- The bone of a motor-driven thumb: joins its two joints and houses its screw drive.
- Datum: the drive's axis, heights from the base joint.
- Base joint: 12 mm behind the axis, height 0. Outer joint: 1.5 mm behind, height 78 mm. Both have 3 mm pins, in parts 11.0 mm wide over their thrust faces.
- Drive: 10 mm body from height 36 mm up; 8 mm nose, 5 mm long, below it. Two 2 mm cross pins at height 33.5 mm, 3.5 mm either side of the axis, hold the nose.
- Nut: 6.95 mm across with a 7.7 mm collar, whose lower face must stop at height 21.9 mm.
- A 2 mm thick link runs straight up, 7.2 mm behind the axis.
- A plastic shell, 22 mm wide inside, bears on the frame with two inner ribs, 16.45 mm apart at its screws. It takes two M2 screws at height 27.5 mm, 2.3 mm behind the axis.
- Loads: 40 N at the tip, height 105 mm; 425 N along the drive.
- 500 a year.

Joints, drive and nut must line up, so one piece of 7075 carries them all. It is milled and left bare, and the bronze nut slides in it in grease.

The middle is solid from 13 to 36 mm height. A 7 mm reamed bore guides the nut, and an 8 mm bore from above takes its collar and the drive's nose. The step between them, at 21.9 mm, is the nut's stop. Cross holes for the two pins take the drive's push and its torque.

Above and below, the frame opens into forks 11.2 mm apart, which leaves the joints 0.2 mm of side play. Each cheek is 2.1 mm thick. At the waist above the block the cheeks are about 10 mm deep, so 40 N acting 60 mm further up gives 2,400 / 70 = 34 MPa, even with no help from the link.

A 3 mm groove lets the link pass the block. Raised lands, 16.4 mm across, seat the shell and give its screws more thread.

The part in build123d (millimetres):

```python
"""Thumb frame."""

import math
from collections import namedtuple
from build123d import *

Bore = namedtuple("Bore", "at along d depth kind thread pitch", defaults=("drill", 0, 0))
DOWN = (0, 0, -1)
RIGHT = (1, 0, 0)
LEFT = (-1, 0, 0)
COARSE = {2: 0.4, 2.5: 0.45, 3: 0.5, 4: 0.7, 6: 1, 8: 1.25}


def tapped(at, along, d, thread, depth=None, pitch=None):
    pitch = pitch or COARSE[d]
    return Bore(at, along, d, depth or thread + 2 * pitch, "tap", thread, pitch)


PIVOT_D = 3
DOWEL_D = 2
FORK_IN = 5.6
FORK_OUT = 7.7
EAR_R = 4
CLEVIS_L = 9.5
NUT_COLLAR_L = 1.5
TUBE_BORE = 7
THUMB_ARM = 12
THUMB_JOINT = (1.5, 78)
BRIDGE, BRIDGE_Y, LINK_WAY = (13, 36), (-5.3, 10.3), (3, 5)  # the frame's solid part, and the link's groove in it
THUMB_NUT_L = 16.5
THUMB_NUT_STOPS = (-2.6, 5)  # its collar on a shoulder of the frame, and its end on the drive's nose
THUMB_NOSE_D = 8
THUMB_NOSE_L = 5
COTTER_Y = 3.5
SHELL_SCREW = (2.3, 27.5)
LAND_HALF, LAND_Z = 8.2, (23, 31)  # the frame's raised land under the shell's screws


def belt(*wheels):
    """The face inside a belt that runs anticlockwise round (x, y, r); a negative r is a hollow, 0 a corner."""
    runs = []
    for (x0, y0, r0), (x1, y1, r1) in zip(wheels, wheels[1:] + wheels[:1]):
        out = math.atan2(y1 - y0, x1 - x0) - math.acos((r0 - r1) / math.hypot(x1 - x0, y1 - y0))
        normal = Vector(math.cos(out), math.sin(out))
        runs.append((Vector(x0, y0) + normal * r0, Vector(x1, y1) + normal * r1))
    edges = []
    for (a, b), (c, _) in zip(runs, runs[1:] + runs[:1]):
        edges.append(Edge.make_line(a, b))
        if (c - b).length > 1e-6:
            edges.append(Edge.make_tangent_arc(b, b - a, c))
    return Face(Wire(edges))


def outline(*corners):
    """The face inside anticlockwise corners (x, y) or (x, y, fillet radius)."""
    wheels = []
    for before, (x, y, *r), after in zip(corners[-1:] + corners[:-1], corners, corners[1:] + corners[:1]):
        here, r = Vector(x, y), sum(r)
        a, b = (Vector(before[:2]) - here).normalized(), (Vector(after[:2]) - here).normalized()
        centre = here + (a + b) * (r / a.cross(b).length) if r else here
        wheels.append((centre.X, centre.Y, math.copysign(r, b.cross(a).Z)))
    return belt(*wheels)


def across(profile, half, mode=Mode.ADD):
    """Extrudes a side profile (y, z) to both sides."""
    return extrude(Plane.YZ.offset(-half) * profile, 2 * half, dir=RIGHT, mode=mode)


def hole_solid(h):
    r, core = h.d / 2, (h.d - h.pitch) / 2
    flank = {"flat": [(r, h.depth), (0, h.depth)], "cone": [(0, r)],
             "ream": [(r, h.depth), (r - 0.1, h.depth), (r - 0.1, h.depth + 0.5), (0, h.depth + 0.5 + 0.6 * (r - 0.1))],
             "tap": [(r, h.thread), (core, h.thread), (core, h.depth), (0, h.depth + 0.6 * core)]}.get(h.kind, [(r, h.depth), (0, h.depth + 0.6 * r)])
    half = Face(Wire.make_polygon([(x, 0, z) for x, z in [(0, -0.5), (r, -0.5), (r, 0), *flank]]))
    return Plane(h.at, z_dir=h.along) * Solid.revolve(half, 360, Axis.Z).clean()


def drill(holes):
    for h in holes:
        add(hole_solid(h), mode=Mode.SUBTRACT)


def cross_hole(at, d, half, kind="ream"):
    return Bore((half, *at), LEFT, d, 2 * half + 0.5, kind)


COTTERS = [(side * COTTER_Y, BRIDGE[1] - THUMB_NOSE_L / 2) for side in (1, -1)]
FRAME_SHOULDER = CLEVIS_L + THUMB_NUT_L - NUT_COLLAR_L + THUMB_NUT_STOPS[0]
FRAME_CROSS_HOLES = [cross_hole((THUMB_ARM, 0), PIVOT_D, FORK_OUT), cross_hole(THUMB_JOINT, PIVOT_D, FORK_OUT), *(cross_hole(at, DOWEL_D, FORK_OUT) for at in COTTERS)]
FRAME_SCREW_HOLES = [tapped((side * LAND_HALF, *SHELL_SCREW), (-side, 0, 0), 2, 4.9, 7.5) for side in (1, -1)]
FRAME_BORES = [Bore((0, 0, BRIDGE[1]), DOWN, TUBE_BORE, BRIDGE[1] - BRIDGE[0] + 0.5, "ream"), Bore((0, 0, BRIDGE[1]), DOWN, THUMB_NOSE_D, BRIDGE[1] - FRAME_SHOULDER, "flat"),
               Bore((0, 0, BRIDGE[1] + 3), DOWN, 10.5, 3, "flat")]


def frame_outline():
    return belt((THUMB_ARM, 0, EAR_R), (BRIDGE_Y[1] + 8, 19, -8), (BRIDGE_Y[1] - 4, BRIDGE[1], 4), (12.5, 46, -6), (*THUMB_JOINT, EAR_R),
                (-9.5, 44, -6), (BRIDGE_Y[0] + 4, BRIDGE[1], 4), (BRIDGE_Y[0] + 2, BRIDGE[0], 2))


def frame_gaps():
    """The two forks, as (x, z)."""
    return [outline((-FORK_IN, -12), (FORK_IN, -12), (FORK_IN, BRIDGE[0], 2.6), (-FORK_IN, BRIDGE[0], 2.6)),
            outline((-FORK_IN, BRIDGE[1] - 0.1, 2.6), (FORK_IN, BRIDGE[1] - 0.1, 2.6), (FORK_IN, 90), (-FORK_IN, 90))]


def frame_reliefs():
    """What is taken off each side, below and above the land."""
    return [outline((-20, low), (30, low), (30, high), (-20, high)) for low, high in ((-20, LAND_Z[0]), (LAND_Z[1], 100))]


with BuildPart() as p:
    across(frame_outline(), LAND_HALF)
    for side in (1, -1):
        for relief in frame_reliefs():
            extrude(Plane.YZ.offset(side * FORK_OUT) * relief, 1, dir=(side, 0, 0), mode=Mode.SUBTRACT)
    for gap in frame_gaps():
        extrude(Plane.XZ * gap, 20, both=True, mode=Mode.SUBTRACT)
    with Locations((0, LINK_WAY[1], sum(BRIDGE) / 2)):
        Box(LINK_WAY[0], 15, 30, align=(Align.CENTER, Align.MIN, Align.CENTER), mode=Mode.SUBTRACT)
    drill([*FRAME_CROSS_HOLES, *FRAME_SCREW_HOLES, *FRAME_BORES])

result = p.part
```
